- Joins a stepper motor to a planetary gearhead, in line. Datum: the gearhead's face, 0.
- Gearhead: 40 mm round; pilot 26 mm, 2 high; four M3 threads, 8 deep, on a 34 mm circle at 45°. Its clamp hub, 22 mm across, reaches out to 20; the bore in the hub ends at 3. The hub's screw lies at 15, 6.5 mm off the axis, and is tightened from above once the motor is on.
- Motor, NEMA 23: pilot 38.1 mm, 1.6 high; four 5.1 mm holes on a square of 47.14; body 56.4 square; shaft 8 mm, 21 long.
- Load: a person leaning with 250 N, 158 mm from the datum; motor torque 1.9 N m.
- Air, never baked.
- 60 a year.

Length comes first. The motor's shaft is 21 mm long and must stop short of the hub's floor at 3, so the adapter is 24.5 mm long and leaves 0.5 mm.

It is a 60 mm square block of bare 6061. Both pilots and the motor's face are milled in one set-up, which keeps the two shafts in line. The 26 mm bore runs right through and gives the hub 2 mm all round. On the motor's side it opens into a recess for the larger pilot.

The M3 screws enter from the motor's side, before the motor covers them, and their heads sit deep in counterbores with 6 mm of metal beneath. Leaning makes 250 × 0.158 = 39.5 N m, which tilts the adapter about the lower edge of the gearhead's face and pulls about 580 N on each of the two most loaded screws. The motor's own M4 screws go into blind threads at the corners.

A 6 mm hole from above lets a hex key reach the hub's screw.

The model, in build123d:

```python
"""Motor adapter. The gearhead seats on z = 0, the motor on the other face, to NEMA 23; y points up, and the side hole reaches the clamp hub's screw from there."""

import functools
from collections import namedtuple
from math import radians, tan
from build123d import *

Screw = namedtuple("Screw", "d length tapped", defaults=[None])  # thread diameter, length, depth of the thread in a blind hole
ADAPTER_SCREW, MOTOR_SCREW = Screw(3, 12, 8), Screw(4, 12, 9)
PITCH = {2: 0.4, 2.5: 0.45, 3: 0.5, 4: 0.7, 5: 0.8, 6: 1, 8: 1.25, 10: 1.5}
TAP_DRILL = {2: 1.6, 2.5: 2.05, 3: 2.5, 4: 3.3, 5: 4.2, 6: 5, 8: 6.8, 10: 8.5}
CLEAR = {2: 2.4, 2.5: 2.9, 3: 3.4, 4: 4.5, 8: 8.4}
COUNTERBORE = {3: 6, 4: 8, 8: 14}
DRILL_POINT = 140
EDGE = 0.5  # chamfer of lead-ins
WINDOW_ANGLES = (45, 135)
GEARHEAD_PILOT_D = 26
GEARHEAD_CIRCLE, GEARHEAD_SCREWS, GEARHEAD_SCREW_ANGLE = 34, 4, WINDOW_ANGLES[0]  # the threads in the gearhead's face
ADAPTER_W, ADAPTER_L, ADAPTER_CORNER = 60, 24.5, 3
ADAPTER_SCREW_SEAT, ADAPTER_RECESS = 6, 2
KEY_HOLE_D, KEY_HOLE_AT, KEY_HOLE_OFF = 6, 15, 6.5
MOTOR_HOLES = 47.14
MOTOR_PILOT_D = 38.1
DOWN = (Align.CENTER, Align.CENTER, Align.MAX)
FLIP = Location((0, 0, 0), (180, 0, 0))


def corners(across, up):
    return [Location((x * across / 2, y * up / 2)) for y in (-1, 1) for x in (-1, 1)]


def frontal(x, y, z):
    """A place whose own z points to -y, and its own y to +z."""
    return Location((x, y, z), (90, 0, 0))


def half_section(*points):
    """The sketch of a turned piece through points (radius, z)."""
    with BuildSketch(Plane.XZ) as section:
        with BuildLine():
            Polyline(*points, close=True)
        make_face()
    return section.sketch


@functools.cache
def drilled(d, depth):
    """A blind hole with its drill point, down from z = 0."""
    with BuildPart() as hole:
        revolve(half_section((0, 0), (d / 2, 0), (d / 2, -depth), (0, -depth - d / 2 / tan(radians(DRILL_POINT / 2)))), Axis.Z)
    return hole.part


@functools.cache
def tapped(screw):
    """A blind tapped hole, drilled two pitches deeper than its thread."""
    with BuildPart() as hole:
        Cylinder(screw.d / 2, screw.tapped, align=DOWN)
        add(drilled(TAP_DRILL[screw.d], screw.tapped + 2 * PITCH[screw.d]))
    return hole.part


@functools.cache
def bored(d, depth):
    """A seat with its lead-in, down from z = 0."""
    with BuildPart() as seat:
        revolve(half_section((0, 0), (d / 2 + EDGE, 0), (d / 2, -EDGE), (d / 2, -depth), (0, -depth)), Axis.Z)
    return seat.part


def counterbored(screw, depth):
    return {"radius": CLEAR[screw.d] / 2, "counter_bore_radius": COUNTERBORE[screw.d] / 2, "counter_bore_depth": depth}


with BuildPart() as adapter:
    with BuildSketch() as square:
        Rectangle(ADAPTER_W, ADAPTER_W)
        chamfer(square.vertices(), ADAPTER_CORNER)
    extrude(amount=ADAPTER_L)
    with Locations(FLIP):
        add(bored(GEARHEAD_PILOT_D, ADAPTER_L), mode=Mode.SUBTRACT)
    with Locations((0, 0, ADAPTER_L)):
        add(bored(MOTOR_PILOT_D, ADAPTER_RECESS), mode=Mode.SUBTRACT)
        with PolarLocations(GEARHEAD_CIRCLE / 2, GEARHEAD_SCREWS, GEARHEAD_SCREW_ANGLE):
            CounterBoreHole(**counterbored(ADAPTER_SCREW, ADAPTER_L - ADAPTER_SCREW_SEAT))
        with Locations(*corners(MOTOR_HOLES, MOTOR_HOLES)):
            add(tapped(MOTOR_SCREW), mode=Mode.SUBTRACT)
    with Locations(frontal(KEY_HOLE_OFF, 0, KEY_HOLE_AT)):
        Cylinder(KEY_HOLE_D / 2, ADAPTER_W, align=DOWN, mode=Mode.SUBTRACT)

result = adapter.part
```
